- Shows a robot joint's zero position: a 4 mm gauge pin or blade goes through it into the neighbouring link.
- One shape should serve four places on three joints.
- Datum: midpoint of two M4 threads, 22 mm apart, on a milled seat.
- Two places: a 4 mm hole in the next link, square to the seat and 41 mm from the datum. That link turns 1 mm below the level of the seat.
- Third place: a 4 mm hole faces the datum from 48 mm away, its axis parallel to the seat and 2 mm above it.
- Fourth place: the slotted tip of a pointer swings past, also 48 mm away.
- It is set when the robot is calibrated, then locked, and must not bend if someone bumps it.
- Dusty hall.
- 3,200 a year.

One flat shape can serve all four places if its gauge feature works both from above and from the end. An open slot does: 4.1 mm wide and 12 mm long, cut into the tip of a tongue. A pin drops through it at 41 mm from the screws, the middle of the slot, or lies along it and enters a hole ahead.

The tongue ends 47 mm from the screws, so it stays 1 mm clear of whatever passes its tip. The sheet is 4 mm thick, which puts its middle at the 2 mm height of the facing hole, and makes the 12 mm tongue hard to bend.

The foot is 34 mm wide, with 4.5 mm holes for M4. Their play lets the tip swing about 1 mm to each side during calibration, before the screws are locked.

It is S235, laser cut, tumbled and painted. At 3,200 a year a stamping die would hardly pay.

The slot is plugged during painting: some 0.06 mm of paint on each flank would leave about 3.9 mm of a slot cut exactly 4 mm wide, and the gauge wouldn't go in. The 0.1 mm that it is wider than the gauge covers the laser's 0.1 mm of error, so the gauge has 0.2 mm of play at most. The flanks stay bare, and get a film of oil against rust.

The model, in FreeCAD:

```python
"""Zero mark."""

import math
import FreeCAD as App
import Part
from FreeCAD import Vector

UP = Vector(0, 0, 1)
CLEAR = {3: 3.4, 4: 4.5, 5: 5.5, 6: 6.6, 8: 9, 10: 11, 16: 18}
GAUGE = 4  # the pin or blade that enters this mark and the hole or slot in the next link
MARK_SHEET = 4
MARK_SPAN = 22
MARK_LENGTH = 47
MARK_SLOT = 12
MARK_SLOT_WIDTH = GAUGE + 0.1  # covers the laser's error; the slot is plugged during painting


def outline_of(corners):
    """A face on the xy plane from (x, y) or (x, y, radius) corners."""
    points = [Vector(c[0], c[1], 0) for c in corners]
    bends = []
    for i, corner in enumerate(corners):
        p = points[i]
        if len(corner) == 2:
            bends.append([p])
            continue
        radius = corner[2]
        a = (points[i - 1] - p).normalize()
        b = (points[(i + 1) % len(points)] - p).normalize()
        half_angle = a.getAngle(b) / 2
        setback = radius / math.tan(half_angle)
        middle = p + (a + b).normalize() * (radius / math.sin(half_angle) - radius)
        bends.append([p + a * setback, middle, p + b * setback])
    edges = []
    for i, bend in enumerate(bends):
        edges.append(Part.LineSegment(bends[i - 1][-1], bend[0]).toShape())
        if len(bend) == 3:
            edges.append(Part.Arc(*bend).toShape())
    return Part.Face(Part.Wire(edges))


def disc(x, y, r):
    return Part.Face(Part.Wire(Part.Circle(Vector(x, y, 0), UP, r).toShape()))


def pierced(face, holes):
    """A flat face less round holes (x, y, diameter)."""
    return face.cut([disc(x, y, d / 2) for x, y, d in holes]).Faces[0]


def mark_outline(length):
    half = [(17, -6, 3), (17, 6, 3), (6, 8, 3), (6, length, 1), (MARK_SLOT_WIDTH / 2, length), (MARK_SLOT_WIDTH / 2, length - MARK_SLOT, 1)]
    return pierced(outline_of(half + [(-c[0], *c[1:]) for c in half[::-1]]), [(s * MARK_SPAN / 2, 0, CLEAR[4]) for s in (-1, 1)])


def make_zero_mark(length):
    """At zero its slot stands in line with a hole or slot on the next link. It is set and locked when the arm is calibrated."""
    return mark_outline(length).extrude(UP * MARK_SHEET)


result = make_zero_mark(MARK_LENGTH)
Part.show(result)
```
